At the tail of a car's exhaust downpipe, a short length of pipe links a flexible joint to the car's mid pipe. From the floor of the joint's socket, taken as zero, the socket is 8 mm long and 80.3 mm in diameter, and the gas arrives through a 77 mm bore. The mid pipe's own socket, made for 80 mm pipe, begins at 27 mm and is 70 mm deep. It slides to set the length and is then clamped, which takes at least 50 mm of overlap. The joint with the flexible section must be permanent and tight at 0.7 bar, with gas up to 815 °C and no step above 1 mm facing it. Production is 1,500 a year.

Both sockets ask for 80 mm outside diameter, a stock tube size, so the pipe is sawn and deburred with no forming. Stainless steel 304 stands the gas temperature and welds readily.

The wall is 1.5 mm. That gives a 77 mm bore, level with the one ahead; a thicker wall would put a ledge in the gas. With 0.3 mm of clearance in the first socket, the pipe can sit at most 0.15 mm off centre.

Length is 87 mm: 8 mm to the floor of the first socket, where the pipe stops and is welded round the mouth, about 19 mm of gap, and about 60 mm inside the mid pipe. That exceeds the 50 mm the clamp needs and stays short of the 70 mm socket's end, so there is about 10 mm of adjustment either way. The outside is left plain so that it can slide.

The model, in FreeCAD:

```python
"""Outlet pipe."""

import FreeCAD as App
import Part
from FreeCAD import Vector

WALL = 1.5
OUTLET_D, OUTLET_L = 80, 87  # slip joint for an 80 mm mid pipe

outer = Part.makeCylinder(OUTLET_D / 2, OUTLET_L)
bore = Part.makeCylinder(OUTLET_D / 2 - WALL, OUTLET_L)

result = outer.cut(bore)
Part.show(result)
```
